A tiller steers a machine's rear wheels through an upright kingpin. This part is the hub that joins the tiller's arm to the top of the kingpin.

- Kingpin end: 29.9 mm diameter, top at 596 mm above the floor, with a 10 mm cross hole at 573 mm. At 549 mm it widens to a 50 mm thread, and the hub sits on that shoulder.
- A bearing nut, 70 mm across, surrounds the kingpin below. Its top is at 547.5 mm and it must not be touched.
- The arm is two upright 6 mm steel plates, 45 mm apart inside, welded to the hub's sides.
- A 10 × 55 mm spring pin goes crosswise through plates, hub and kingpin.
- Torque: 250 N at a handle up to 0.74 m from the kingpin, so 185 N m either way.
- The arm must lift off for work on the bearings.

100 machines a year, one each. Used outdoors.

The plates fix the width at 45 mm, and 45 mm square bar in S355 fits between them and welds well. I saw it and mill it to 47 mm. It then runs from the kingpin's top at 596 mm down to the shoulder at 549 mm, 1.5 mm clear of the nut.

The bore is 30 mm, a sliding fit on the 29.9 mm end, so the arm lifts off once the cross pin is driven out. The 10 mm cross hole lies at 573 mm, practically at mid-height.

The pin carries the torque: 185 N m on a 15 mm radius, shared by two sides, is 6.2 kN each. The thinnest wall beside the bore is 7.5 mm, so it bears 6,200 / (7.5 × 10) = 83 MPa even without help from the plates. A round hub would weigh a little less, but it would give the plates no flat to sit on.

The model, in CadQuery:

```python
"""Steering block."""

import cadquery as cq

SMALL_SPAN = 52
SMALL_NUT = (50, 1.5, 70, 11)
STEER_Z = 484  # the kingpin's lower shoulder, under its bearings
KINGPIN_TOP = 596
KINGPIN_STUB = 30
CROSS_PIN, CROSS_PIN_Z = (10, 55), 573  # ISO 8752
SMALL_END = SMALL_SPAN + SMALL_NUT[3] + 2
ARM_JAW, BLOCK_HALF = 22.5, 22.5

block = (
    cq.Workplane("XY", origin=(0, 0, STEER_Z + SMALL_END))
    .rect(2 * BLOCK_HALF, 2 * ARM_JAW)
    .circle(KINGPIN_STUB / 2)
    .extrude(KINGPIN_TOP - STEER_Z - SMALL_END)
)
cross_pin = (
    cq.Workplane("XZ", origin=(0, 0, CROSS_PIN_Z))
    .circle(CROSS_PIN[0] / 2)
    .extrude(ARM_JAW, both=True)
)

result = block.cut(cross_pin)
```
